This jaw turns a piston's stroke into grip in an angular gripper. Take the pivot axis as datum: a hardened 5 mm pin between cheeks 13.6 mm apart. A 4 mm cross pin, 12 mm inboard, moves from 0.6 mm behind the pivot to 2.6 mm ahead of it and swings the jaw 15°. That pin sticks out of a rod tang 5 mm thick on the centre plane, and the opposite jaw uses the pin's other end, so only one side of the tang is free. The head's front lies 11.5 mm ahead, with a fixed bridge reaching 4.5 mm outboard of the pivot. Beyond it, the user's fingers bolt on with two M5 screws 11 mm apart, on a face 13.5 mm wide. At worst the pin pushes with 465 N, a torque of 5.6 N m. Dust and coolant reach the jaw; 1,600 a year.

The pin slides in the jaw under load and in dirt, so I mill it from 16MnCr5, case harden the hub and fork, grind them and nickel plate the piece. The hub keeps the full 13.5 mm width to run true between the cheeks. Inboard of it the arm is thinned to 4 mm and passes the tang with a 0.25 mm gap, on one side only, so the same jaw serves both places.

The fork is an open slot of 4.05 mm. Its 4.5 mm round root lets the grinding wheel run out, and 0.4 mm lead-ins help the pin in. Each tine is 2.98 mm high at its weakest section, 3 mm from the pin: 465 x 3 / 5.94 mm³ = 235 MPa.

The finger is 8 mm thick, enough for a good M5 thread, and starts 6 mm outboard, which clears the bridge by 1 mm when closed. A 6.5 mm hole beside the hub saves weight.

CAD program (build123d, mm):

```python
"""Jaw."""

from build123d import *

LEAD_IN = 0.3
SLIP = 0.03
HEAD_SPAN = 52
JAW_W, JAW_T, JAW_TIP, HEEL_R, THROAT_R = 13.5, 8, 51, 2.5, 3.5
FINGER_HOLE_END, FINGER_HOLE_PITCH = 4, 11  # M5, for the user's fingers
LEVER, PIVOT_Z, HUB_R = 12, -15, 5
PIVOT_D = 5
DRIVE_PIN_D = 4
ARM_HOLE_D, ARM_HOLE_Y = 6.5, 8.5  # lightens the arm
FORK_L, FORK_R, FORK_PLAY, FORK_GAP, STEP_R = 14.5, 2, 0.05, 0.25, 0.5
FORK_ROOT, FORK_RELIEF_D = 10, 4.5  # run-out for the grinding wheel
FORK_LEAD = 0.4  # at the mouth, and on the side from which the pin comes in
TANG_T = 5
JAW_OUTER = HEAD_SPAN / 2 - LEVER
JAW_L = JAW_TIP + PIVOT_Z
FINGER_HOLES = [FINGER_HOLE_END - JAW_L + k * FINGER_HOLE_PITCH for k in (0, 1)]
FORK_X = TANG_T / 2 + FORK_GAP
FORK_SLOT = DRIVE_PIN_D + FORK_PLAY


def chamfered_hole(d, depth):
    CounterSinkHole(d / 2, d / 2 + LEAD_IN, depth, 90)


def corner(sketch, x, y):
    return sketch.vertices().sort_by_distance((x, y, 0))[0]


def jaw_outline():
    """Seen along the pivot: Y outward, Z up."""
    inner = JAW_OUTER - JAW_T
    with BuildSketch() as outline:
        Polygon((JAW_OUTER, HUB_R), (-FORK_L, HUB_R), (-FORK_L, -HUB_R), (inner, -HUB_R), (inner, -JAW_L), (JAW_OUTER, -JAW_L), align=None)
        fillet(corner(outline, JAW_OUTER, HUB_R), HEEL_R)
        fillet(corner(outline, inner, -HUB_R), THROAT_R)
        fillet(outline.vertices().group_by(Axis.X)[0], FORK_R)
    return outline.sketch


with BuildPart() as jaw:
    extrude(Plane.YZ * jaw_outline(), JAW_W / 2, both=True)
    # The inner arm is thinned to pass beside the rod's tang
    with BuildSketch(Plane.XZ):
        with Locations((FORK_X, HUB_R)):
            RectangleRounded(JAW_W, FORK_L, STEP_R, align=(Align.MAX, Align.MIN))
    revolve(axis=Axis.X, revolution_arc=180, mode=Mode.SUBTRACT)
    # Fork for the drive pin, with a lead-in at its mouth
    with BuildSketch(Plane.YZ):
        with Locations((-FORK_ROOT, 0)):
            Rectangle(FORK_L, FORK_SLOT, align=(Align.MAX, Align.CENTER))
            Circle(FORK_RELIEF_D / 2)
        with Locations((-FORK_L, 0)):
            RegularPolygon(FORK_SLOT / 2 + FORK_LEAD, 4)
    extrude(amount=JAW_W, mode=Mode.SUBTRACT)
    # Lead-in on the fork's inner side
    with BuildSketch(Plane.YZ.offset(FORK_X)):
        with Locations((-FORK_L, 0)):
            SlotCenterToCenter(2 * (FORK_L - FORK_ROOT), FORK_SLOT + 2 * FORK_LEAD)
    extrude(amount=2 * FORK_LEAD, taper=45, mode=Mode.SUBTRACT)
    with Locations(Plane((-JAW_W / 2, ARM_HOLE_Y, 0), z_dir=(-1, 0, 0))):
        Hole(ARM_HOLE_D / 2)
    # Pivot bore, chamfered at both ends
    with Locations(*[Plane((s * JAW_W / 2, 0, 0), z_dir=(s, 0, 0)) for s in (1, -1)]):
        chamfered_hole(PIVOT_D + SLIP, JAW_W)
    with Locations(*[Plane((0, JAW_OUTER, z), z_dir=(0, 1, 0)) for z in FINGER_HOLES]):
        chamfered_hole(5, JAW_T)

result = jaw.part
```
